Please design the bracket that bolts a 7 kW servo motor to its machine and holds the front bearing. 1,500 a year.

Datum: the machine's face is z = 0, on the shaft axis, with z into the motor.
- Machine: 176 square face, pilot 114.3 h7 x 3 high, M12 bolts in 13.5 holes on a 200 circle at 45°.
- Bearing: 110 outside, z 12 to 39, steel. A flat plate behind it must clamp its outer ring, with six M4 at radius 60.5 from 0°.
- Seal cover: 108 across, seated at z = 6, centred in a 76 bore, with four M4 at radius 49, at 45°.
- Frame: starts at z = 18, bore 162, sealed by a 2.5 O-ring. M8 threads at radius 92, at 30° and every 90°. A 4 mm dowel stands out 5 at radius 92, 240°.

M8 heads with washers are 11.6 high and must clear the machine. The bearing brings 4180 N across and 980 N along. Coolant outside, up to 100 °C. The winding starts at z = 44.

The bracket carries 4180 N in a seat that must run true to pilot and frame. A356, gravity die cast, keeps it light and suits 1,500 a year. Pilot, seats and spigot are then turned.

The flange is 18 thick, with corners cut at 230. The M8 heads sit in notches 12 deep, which puts them 0.4 below the machine's face. The notches are 19 wide and open to the edge.

At 100 °C the aluminium seat grows about 0.08 mm more than the steel ring, so the ring cannot rely on its fit. The hub's face stops at z = 38.85. The ring stands 0.15 proud, and the plate clamps the ring before it reaches the hub.

On the inner face, a hub of 130 and the frame's spigot are joined by eight ribs over a 10 mm web, which saves metal between them. The spigot is 161.98 across and 9.5 long. Its groove squeezes the 2.5 cord by about a quarter.

CAD program (FreeCAD, mm):

```python
"""Front bracket."""

import FreeCAD as App
import Part
from FreeCAD import Vector
from math import cos, radians, sin, tan

STOCK = 1.5
GATE_STOCK = 2
DRAFT, CORE_DRAFT = 1, 3  # degrees, outside and in pockets
LEAD_IN = 0.5
SPIGOT_PLAY = 0.02
GASKET_PLAY = 0.25
PITCH = {2.5: 0.45, 3: 0.5, 4: 0.7, 5: 0.8, 6: 1, 8: 1.25}
TAP_DRILL = {2.5: 2.05, 3: 2.5, 4: 3.3, 5: 4.2, 6: 5, 8: 6.8}
CLEAR = {2.5: 2.7, 3: 3.4, 4: 4.5, 5: 5.5, 6: 6.6, 8: 9}
O_GROOVE_W = 3.3
O_GROOVE_DEPTH = 1.9
O_LAND = 3
DRILL_POINT = 140
FLANGE, FLANGE_T, FLANGE_CORNERS = 176, 18, 230
BOLT_CIRCLE, BOLT_HOLE = 200, 13.5
PILOT_D, PILOT_H = 114.3, 3
TIE_R = 92
TIE_ANGLE = 30
NOTCH_W, NOTCH_DEPTH = 19, 12
CENTRE_SEAT, CENTRE_BORE, RELIEF_D, RELIEF_AT = 6, 76, 92, 11  # web between the seal cover and the bearing
WEB_AT, HUB_R, RING_R, RIB_T, RIB_TOP, SPIGOT_L = 10, 65, 74, 5, 21, 9.5  # ribbed inner face
DOWEL_ANGLE = 240
DOWEL_DRILLED = 6
DOWEL_CLEAR = 4.2
CENTRE_D = 108
CENTRE_SCREW_R = 49
STATOR_D = 162
FRONT_BEARING = (50, 110, 27)
FRONT_BEARING_AT = 12
PLATE_SCREWS, PLATE_SCREW_R, PLATE_TAP = 6, 60.5, 10.5
PLATE_NIP = 0.15
PLATE_AT = FRONT_BEARING_AT + FRONT_BEARING[2]
HUB_FACE = PLATE_AT - PLATE_NIP
Z_AXIS = Vector(0, 0, 1)


def polar(r, angles):
    return [(r * cos(radians(a)), r * sin(radians(a))) for a in angles]


DIAGONALS = (45, 135, 225, 315)
TIE_ANGLES = [TIE_ANGLE + 90 * k for k in range(4)]
TIE_POINTS = polar(TIE_R, TIE_ANGLES)
DOWEL_POINT, = polar(TIE_R, [DOWEL_ANGLE])
CENTRE_POINTS = polar(CENTRE_SCREW_R, DIAGONALS)
PLATE_POINTS = polar(PLATE_SCREW_R, range(0, 360, 360 // PLATE_SCREWS))


def corner_points(contour, k):
    """Corner k of a contour: its point, the two ends of its chamfer, or three points on its radius."""
    before, here, after = (Vector(p[0], 0, p[1]) for p in (contour[k - 1], contour[k], contour[(k + 1) % len(contour)]))
    if len(contour[k]) == 2:
        return [here]
    back, on = (before - here).normalize(), (after - here).normalize()
    size = contour[k][2]
    if size > 0:
        return [here + back * size, here + on * size]
    radius, half = -size, back.getAngle(on) / 2
    leg = radius / tan(half)
    middle = here + (back + on).normalize() * (radius / sin(half) - radius)
    return [here + back * leg, middle, here + on * leg]


def section(contour):
    """Half section of a turned shape, ready to revolve."""
    stops = [corner_points(contour, k) for k in range(len(contour))]
    edges = []
    for stop, following in zip(stops, stops[1:] + stops[:1]):
        if len(stop) == 3:
            edges.append(Part.Arc(*stop).toShape())
        elif len(stop) == 2:
            edges.append(Part.LineSegment(*stop).toShape())
        edges.append(Part.LineSegment(stop[-1], following[0]).toShape())
    return Part.Face(Part.Wire(edges))


def turned(contour):
    return section(contour).revolve(Vector(0, 0, 0), Z_AXIS, 360)


def drafted(x0, x1, y0, y1, z, height, draft):
    """A block on a rectangle at z, narrowing away from it; a negative height goes down."""
    inset = abs(height) * tan(radians(draft))
    wires = []
    for d, level in ((0, z), (inset, z + height)):
        a, b, c, e = x0 + d, x1 - d, y0 + d, y1 - d
        wires.append(Part.makePolygon([Vector(a, c, level), Vector(b, c, level), Vector(b, e, level),
                                       Vector(a, e, level), Vector(a, c, level)]))
    return Part.makeLoft(wires, True, True)


def drill_depth(d, depth):
    """A tap's hole goes on under the thread."""
    return round(depth + 1.6 * PITCH[d] + 0.05, 1)


def drilled(d, depth):
    """A blind hole from z = 0 down, with the drill's point."""
    return turned([(0, 0), (d / 2, 0), (d / 2, -depth), (0, -depth - d / 2 / tan(radians(DRILL_POINT / 2)))])


def tapped(d, depth):
    thread = Part.makeCylinder(d / 2, depth, Vector(0, 0, -depth))
    return drilled(TAP_DRILL[d], drill_depth(d, depth)).fuse(thread).removeSplitter()


def spigot(d, z, length):
    """Contour of a spigot with its O-ring groove, from the tip to the joint face at z; a negative length points forward."""
    r, root, way = (d - SPIGOT_PLAY) / 2, d / 2 - O_GROOVE_DEPTH, 1 if length > 0 else -1
    far, near = z + length - way * O_LAND, z + length - way * (O_LAND + O_GROOVE_W)
    return [(r, z + length, 1), (r, far), (root, far), (root, near), (r, near), (r, z)]


CENTRE_R = CENTRE_D / 2 + GASKET_PLAY
FRONT_FACE = [(CENTRE_R - 1, -PILOT_H), (PILOT_D / 2, -PILOT_H, LEAD_IN), (PILOT_D / 2, 0), (FLANGE_CORNERS / 2 + 1, 0)]
FRONT_BACK = [(RING_R - 2, FLANGE_T + SPIGOT_L), *spigot(STATOR_D, FLANGE_T, SPIGOT_L), (FLANGE_CORNERS / 2 + 1, FLANGE_T)]
FRONT_BORE = [(HUB_R + 2, HUB_FACE), (FRONT_BEARING[1] / 2, HUB_FACE, LEAD_IN), (FRONT_BEARING[1] / 2, FRONT_BEARING_AT),
              (RELIEF_D / 2, FRONT_BEARING_AT), (RELIEF_D / 2, RELIEF_AT), (CENTRE_BORE / 2, RELIEF_AT)]
FRONT_RECESS = [(CENTRE_BORE / 2, CENTRE_SEAT, LEAD_IN), (CENTRE_R, CENTRE_SEAT), (CENTRE_R, -PILOT_H - STOCK)]
FRONT_PARTING, FRONT_SHUT_OFF = FLANGE_T + STOCK, (CENTRE_SEAT + RELIEF_AT) / 2


def front_casting():
    lean = tan(radians(CORE_DRAFT))
    hub_top, ring_top, rim = HUB_FACE + STOCK, FLANGE_T + SPIGOT_L + STOCK, -PILOT_H - STOCK
    height = FLANGE_T + 2 * STOCK
    # the lower edge carries the gate, and has stock
    casting = drafted(-FLANGE / 2, FLANGE / 2, -FLANGE / 2 - GATE_STOCK, FLANGE / 2, FRONT_PARTING, -height, DRAFT)
    corner_r = FLANGE_CORNERS / 2
    casting = casting.common(Part.makeCone(corner_r - height * tan(radians(DRAFT)), corner_r, height, Vector(0, 0, -STOCK)))
    casting = casting.cut(Part.makeCylinder(RING_R + 1, 2 * hub_top, Vector(0, 0, -hub_top)))
    seat, lip, recess = FRONT_BEARING[1] / 2 - STOCK, CENTRE_BORE / 2 - STOCK, CENTRE_R - STOCK
    middle = turned([
        (lip, FRONT_SHUT_OFF), (lip + 0.3, CENTRE_SEAT - STOCK), (recess - 0.5, CENTRE_SEAT - STOCK, -2), (recess, rim),
        (PILOT_D / 2 + STOCK, rim), (PILOT_D / 2 + STOCK + 0.5, -STOCK), (STATOR_D / 2 + 3, -STOCK),
        (STATOR_D / 2 + 3, FRONT_PARTING), (STATOR_D / 2 + STOCK + 0.5, FRONT_PARTING), (STATOR_D / 2 + STOCK, ring_top),
        (RING_R, ring_top), (RING_R - lean * (ring_top - WEB_AT), WEB_AT, -2.5), (HUB_R + lean * (hub_top - WEB_AT), WEB_AT, -2.5),
        (HUB_R, hub_top), (seat, hub_top), (seat - 1, FRONT_BEARING_AT + STOCK, -2), (lip + 0.3, FRONT_BEARING_AT + STOCK)])
    casting = casting.fuse(middle).removeSplitter()
    # Ribs of the inner face
    rib = drafted(HUB_R - 3, RING_R + 3, -(RIB_T + 1) / 2, (RIB_T + 1) / 2, WEB_AT, RIB_TOP - WEB_AT, CORE_DRAFT)
    ribs = [rib.rotated(Vector(0, 0, 0), Z_AXIS, 45 * k) for k in range(8)]
    return casting.multiFuse(ribs).removeSplitter()


def through(d, points):
    return [Part.makeCylinder(d / 2, behind + 10, Vector(x, y, -10)) for x, y in points]


behind = PLATE_AT + 5
bracket = front_casting()
for contour, z in ((FRONT_FACE, -10), (FRONT_BACK, behind)):
    bracket = bracket.cut(turned([*contour, (contour[-1][0], z), (contour[0][0], z)]))
bracket = bracket.cut(turned([*FRONT_BORE, *FRONT_RECESS, (0, -PILOT_H - STOCK), (0, behind), (FRONT_BORE[0][0], behind)]))
bracket = bracket.cut(Part.makeBox(2 * FLANGE, FLANGE, 2 * FLANGE, Vector(-FLANGE, -1.5 * FLANGE, -FLANGE)))

# Notches for the bracket screws, each open to its edge
x, y = TIE_POINTS[0]
r = NOTCH_W / 2
end = Part.Arc(Vector(x, y + r, 0), Vector(x - r, y, 0), Vector(x, y - r, 0)).toShape()
sides = Part.makePolygon([Vector(x, y - r, 0), Vector(x + NOTCH_W, y - r, 0), Vector(x + NOTCH_W, y + r, 0), Vector(x, y + r, 0)])
notch = Part.Face(Part.Wire([end] + sides.Edges)).extrude(Vector(0, 0, NOTCH_DEPTH))
for k in range(4):
    bracket = bracket.cut(notch.rotated(Vector(0, 0, 0), Z_AXIS, 90 * k))

holes = through(CLEAR[8], TIE_POINTS)
holes += through(BOLT_HOLE, polar(BOLT_CIRCLE / 2, DIAGONALS))
holes += through(4, CENTRE_POINTS)  # M4
plate_hole = tapped(4, PLATE_TAP)
holes += [plate_hole.translated(Vector(x, y, HUB_FACE)) for x, y in PLATE_POINTS]
holes.append(drilled(DOWEL_CLEAR, DOWEL_DRILLED).translated(Vector(*DOWEL_POINT, FLANGE_T)))
for hole in holes:
    bracket = bracket.cut(hole)

result = bracket.removeSplitter()
Part.show(result)
```
